Inside a flooding towed body, up to five 10 mm rubber-covered leads pass through a window in a 12 mm aluminium bulkhead. The window is 96 mm wide and 28 mm high, so that 25 mm plugs can go through; afterwards something must hold the leads apart and off the metal edge. It fixes to two M6 tapped holes, level with the window's middle and 60 mm to either side. It has to go on after the leads are laid and come off without unplugging them. Expect seawater and vibration under tow; four are needed a year.

Leads that are already plugged in can't be threaded, so each way opens downwards and the part is pushed down over them. EPDM gives enough for that: a 10 mm lead squeezes through a 6 mm slit and then sits in a 10 mm hole, which holds it.

Five ways at 16 mm pitch leave 6 mm of rubber between leads, and span 74 mm of the 96 mm window. The body is 144 x 30 mm, so it covers the window and reaches both screws through 6.6 mm holes. Above the ways, 10 mm of solid rubber joins the teeth. At 12 mm thick, the teeth support each lead over more than its own diameter. It is water-jet cut from sheet, screw holes included, as a laser chars rubber this thick and a drill tears it.

The model, in build123d:

```python
"""Cable comb. It is pushed down over the laid leads, and screwed to the bulkhead."""

from build123d import *

FRAME_T = 12
COMB = (144, 30)
COMB_PITCH = 16
COMB_CORNER = 8
COMB_SLIT = 6
COMB_SCREW_Y = 60
LEAD_D = 10
CLEAR = {2.5: 2.7, 3: 3.4, 4: 4.5, 5: 5.5, 6: 6.6, 8: 9, 10: 11, 20: 21}
COMB_WAYS = [k * COMB_PITCH for k in range(-2, 3)]

with BuildPart() as comb:
    with BuildSketch(Plane.YZ):
        RectangleRounded(*COMB, COMB_CORNER)
        with Locations(*[(y, 0) for y in COMB_WAYS]):
            Circle(LEAD_D / 2, mode=Mode.SUBTRACT)
            Rectangle(COMB_SLIT, COMB[1], align=(Align.CENTER, Align.MAX), mode=Mode.SUBTRACT)
        with Locations((-COMB_SCREW_Y, 0), (COMB_SCREW_Y, 0)):
            Circle(CLEAR[6] / 2, mode=Mode.SUBTRACT)
    extrude(amount=FRAME_T / 2, both=True)

result = comb.part
```
